A servo motor sticks out of the side of a welding robot's shoulder and needs a removable cover against spatter, dust and knocks from rented-out use. From the flat seat, centred on the motor axis, the motor reaches 48 mm out at 70 mm diameter and 21 mm out at 109 mm diameter; its encoder plug points 58° below horizontal toward the rear, to 80 mm radius, between 22 and 41 mm out. The seat is a disc of 96 mm radius round a 168 mm opening, running on to a lobe of 32 mm radius at (66, −112), measured rearward and upward. M5 threads, 10 mm deep, lie at (38, 82), (−90, −8) and (78, −134), and a gasket 0.8 mm thick when squeezed goes between. Volume is 300 a year.

The plug sets the shape. A round cone tapering from 96 to 68 mm radius would have only about 71 mm inside at the plug's outer end, and the plug needs 80. The cap therefore follows the seat's lobe and becomes a teardrop, with room there for plug and lead.

It is 56 mm high with a wall of about 4.5 mm. That leaves 4 mm over the motor's end, allowing for the gasket.

At 300 a year a sand pattern is cheap enough, and A356 fills this wall and stands knocks. The sloping sides draw from the mould, and the rim is faced.

The screws lie inside the outline, so an outer flange can't reach them. Each gets a 12 mm wide notch milled in from the side, down to an 8 mm foot. The heads sit sunk in the flank, and a straight key reaches them.

The part in build123d (millimetres):

```python
"""Shoulder cap, drawn from the motor's axis with x rearward, y upward and z outward; z = 0 is its rim, which the gasket holds 0.8 off the seat."""

import math
from collections import namedtuple
from build123d import *

WORLD = Location()
STOCK = 3  # left on castings for machining
DRAFT = math.tan(math.radians(1.2))
LEAD_IN = 0.6  # chamfer at the mouth of a seat
POINT = 0.5 / math.tan(math.radians(59))  # length of a drill's point, over its diameter
PITCH = {3: 0.5, 4: 0.7, 5: 0.8, 6: 1, 8: 1.25, 10: 1.5, 12: 1.75, 14: 2}
CLEAR = {3: 3.4, 4: 4.5, 5: 5.5, 6: 6.6, 8: 9, 10: 11, 12: 13.5, 14: 15.5}
MIDDLE = (0, 0)


def spot(way, level, point=MIDDLE):
    place = list(point)
    place.insert("XYZ".index(way[-1]), level)
    return Vector(*place)


def sign(way):
    return -1 if way[0] == "-" else 1


def facing(way, level, point=MIDDLE, turn=0):
    """A frame on that face with its z along the way, and its x turned from the face's first axis toward the second."""
    return Plane(spot(way, level, point), spot(way, 0, polar(1, turn)), spot(way, sign(way))).location


def polar(radius, angle, at=MIDDLE):
    return at[0] + radius * math.cos(math.radians(angle)), at[1] + radius * math.sin(math.radians(angle))


def grid(us, vs):
    return [(u, v) for u in us for v in vs]


def both(size, at=0):
    return at - size, at + size


def oblong(u0, u1, v0, v1, r):
    return [(u1 - r, v0 + r, r), (u1 - r, v1 - r, r), (u0 + r, v1 - r, r), (u0 + r, v0 + r, r)]


def arcs(circles, inset=0):
    """An outline drawn anticlockwise round circles (u, v, r), hollow where r is negative: each arc's start, middle, end, centre and radius. Tangents join them."""
    circles = [(u, v, r - inset) for u, v, r in circles]
    normals = [math.degrees(math.atan2(b[1] - a[1], b[0] - a[0]) - math.acos((a[2] - b[2]) / math.dist(a[:2], b[:2])))
               for a, b in zip(circles, circles[1:] + circles[:1])]
    out = []
    for (u, v, r), come, go in zip(circles, normals[-1:] + normals, normals):
        sweep = (go - come) % 360 if r > 0 else -((come - go) % 360)
        out.append((*(polar(r, come + sweep * f, (u, v)) for f in (0, 0.5, 1)), (u, v), r))
    return out


def rim(circles, way="Z", level=0, inset=0):
    if len(circles) == 1:
        return Wire.make_circle(circles[0][2] - inset, Plane(facing(way, level, circles[0][:2])))
    bows = [[spot(way, level, p) for p in bow[:3]] for bow in arcs(circles, inset)]
    return Wire([e for a, b in zip(bows, bows[1:] + bows[:1]) for e in (Edge.make_three_point_arc(*a), Edge.make_line(a[2], b[0]))])


def eased(solid, way, ends):
    """The solid with the edges of its end faces rounded: ends are (level, radius)."""
    for level, radius in ends:
        if radius:
            solid = solid.fillet(radius, [e for e in solid.edges() if all(abs((e @ t).dot(spot(way[-1], 1)) - level) < 1e-4 for t in (0, 0.3, 1))])
    return solid


def slab(circles, way, low, high, edges=(0, 0), inset=0, parting=0, draft=DRAFT):
    """An outline drawn out from low to high, drafted both ways from the parting, with rounded edges."""
    levels = [low, parting, high] if draft and low < parting < high else [low, high]
    widest = min(max(parting, low), high)
    solid = Solid.make_loft([rim(circles, way, h, inset + draft * abs(h - widest)) for h in levels], ruled=True)
    return eased(solid, way, zip((low, high), edges))


def prism(circles, way, low, high, edges=(0, 0), inset=0):
    return eased(Solid.extrude(Face(rim(circles, way, low, inset)), spot(way[-1], high - low)), way, zip((low, high), edges))


def half(profile):
    """The half section of a round piece, through corners (r, z) or (r, z, c): c is a chamfer, or a radius if negative."""
    corners, runs = [Vector(p[0], 0, p[1]) for p in profile], []
    for k, p in enumerate(profile):
        c, here = p[2] if len(p) > 2 else 0, corners[k]
        back, on = ((corners[(k + step) % len(corners)] - here).normalized() for step in (-1, 1))
        angle = math.radians(back.get_angle(on)) / 2
        leg = c if c >= 0 else -c / math.tan(angle)
        crown = [here + (back + on).normalized() * (c - c / math.sin(angle))] if c < 0 else []
        runs.append([here + back * leg, *crown, here + on * leg] if c else [here])
    edges = []
    for run, after in zip(runs, runs[1:] + runs[:1]):
        if len(run) > 1:
            edges.append(Edge.make_line(*run) if len(run) == 2 else Edge.make_three_point_arc(*run))
        edges.append(Edge.make_line(run[-1], after[0]))
    return Face(Wire(edges))


def spun(profile, place=WORLD):
    return Solid.revolve(half(profile), 360, Axis.Z).moved(place)


class Flat(namedtuple("Flat", "way level box high wall frame", defaults=(STOCK + 2, None, WORLD))):
    """A face cut to its level within box (u0, u1, v0, v1); wall is the side of the box, 0 to 3, at which the cut ends in a step."""

    def solids(self):
        u0, u1, v0, v1 = self.box
        corners = [spot(self.way, self.level, p) for p in ((u0, v0), (u1, v0), (u1, v1), (u0, v1))]
        return [Solid.extrude(Face(Wire.make_polygon(corners)), spot(self.way, sign(self.way) * self.high)).moved(self.frame)]


class Bore(namedtuple("Bore", "way top floor d points fit led", defaults=([MIDDLE], False, True))):
    """Round seats from top to floor; a fit is H7 and has a lead-in, unless it is entered from its other end."""

    def solids(self):
        r, depth, c = self.d / 2, abs(self.top - self.floor), LEAD_IN * (self.fit and self.led)
        profile = [(0, 0), (r + c, 0), *([(r, -c)] if c else []), (r, -depth), (0, -depth)]
        return [spun(profile, facing(self.way, self.top, p)) for p in self.points]


class Notch(namedtuple("Notch", "way top floor d runs")):
    """Slots d wide, each from a round end out through the edge: runs are (from, to)."""

    def solids(self):
        return [prism([(*a, self.d / 2), (*b, self.d / 2)], self.way, *sorted((self.top, self.floor))) for a, b in self.runs]


class Drill(namedtuple("Drill", "way top points d depth reamed", defaults=(False,))):
    def solids(self):
        r = self.d / 2
        return [spun([(0, 0), (r, 0), (r, -self.depth), (0, -self.depth - POINT * self.d)], facing(self.way, self.top, p)) for p in self.points]


class Tap(namedtuple("Tap", "way top points d depth fine frame", defaults=(None, WORLD))):
    """Metric threads, drilled three pitches deeper than they are tapped."""

    @property
    def pitch(self):
        return self.fine or PITCH[self.d]

    @property
    def core(self):
        return round(self.d - self.pitch + 0.001, 1)

    @property
    def drilled(self):
        return self.depth + 3 * self.pitch

    def solids(self):
        r, c = self.d / 2, self.core / 2
        profile = [(0, 0), (r, 0), (r, -self.depth), (c, -self.depth), (c, -self.drilled), (0, -self.drilled - POINT * self.core)]
        return [spun(profile, self.frame * facing(self.way, self.top, p)) for p in self.points]

    def threads(self):
        return [{"male": False, "d": self.d, "pitch": self.pitch, "from": list(spot(self.way, self.top, p)),
                 "to": list(spot(self.way, self.top - sign(self.way) * self.depth, p))} for p in self.points]


def cut(*features):
    """Takes the features out of the part that is being built."""
    for feature in features:
        add(feature.solids(), mode=Mode.SUBTRACT)


def cast_piece(outside, room, cuts):
    with BuildPart() as casting:
        add(outside)
        add(room, mode=Mode.SUBTRACT)
        cut(*cuts)
    return casting.part


CAP2_BASE = [(0, 0, 96), (-30, -152, -56), (66, -112, 32)]
CAP2_FACE = [(4, 3, 68), (-19, -137, -68), (62, -106, 17)]
CAP2_SCREWS = [polar(90, 65), polar(90, 185), (78, -134)]
REAR_LID = (-66, 66, 71, 191)
REAR_SCREWS = grid(both(61), (92, 170))
PLUGS_AT = grid(range(-44, 33, 19), (150,))  # the first places a gland in the rear cover, another part that these functions draw
Cap = namedtuple("Cap", "base face high edge screws size foot")
CAP_WALL = 4.5
SHOULDER_CAP = Cap(CAP2_BASE, CAP2_FACE, 56, 5, CAP2_SCREWS, 5, 8)
REAR_CAP = Cap(oblong(*REAR_LID, 16), [(u, v, r - 2) for u, v, r in oblong(*REAR_LID, 16)], 19, 10, REAR_SCREWS, 4, 8)
REAR_GLAND = PLUGS_AT[0]
REAR_GLAND_M = 16
REAR_GLAND_SEAT = REAR_CAP.high - 1.5
NOTCH = {3: 8, 4: 10, 5: 12}


def notch_run(cap, screw):
    edge = rim(cap.base).closest_points(Vector(*screw))[0]
    out = Vector(*screw) + (edge - Vector(*screw)).normalized() * 16
    return screw, (round(out.X, 1), round(out.Y, 1))


def cap_cuts(cap):
    box = rim(cap.base, inset=-6).bounding_box()
    cuts = [Flat("-Z", 0, (box.min.X, box.max.X, box.min.Y, box.max.Y)), Drill("-Z", 0, cap.screws, CLEAR[cap.size], cap.foot + 0.5),
            Notch("+Z", cap.high, cap.foot, NOTCH[cap.size], [notch_run(cap, screw) for screw in cap.screws])]
    if cap is REAR_CAP:
        cuts += [Bore("+Z", cap.high + 1, REAR_GLAND_SEAT, 24, [REAR_GLAND]), Tap("+Z", REAR_GLAND_SEAT, [REAR_GLAND], REAR_GLAND_M, 9, 1.5)]
    return cuts


def cap_body(cap, wall=0):
    top, band = cap.high - wall, cap.foot - 2
    wires = [rim(cap.base, "Z", -STOCK - wall, wall * 1.1 - 0.3), rim(cap.base, "Z", band, wall * 1.1), rim(cap.face, "Z", top, wall * 0.9)]
    return eased(Solid.make_loft(wires, ruled=True), "Z", [(top, max(cap.edge - wall, 2))])


def cap_room(cap):
    bosses = [slab([(*p, NOTCH[cap.size] / 2 + 3.6 + DRAFT * cap.high)], "Z", -STOCK - CAP_WALL - 1, cap.high, parting=cap.high) for p in cap.screws]
    if cap is REAR_CAP:
        bosses.append(slab([(*REAR_GLAND, 16)], "Z", REAR_GLAND_SEAT - 5.5, cap.high, parting=cap.high, draft=0.3))
    return cap_body(cap, CAP_WALL).cut(*bosses)


cap = SHOULDER_CAP

result = cast_piece(cap_body(cap), cap_room(cap), cap_cuts(cap))
```
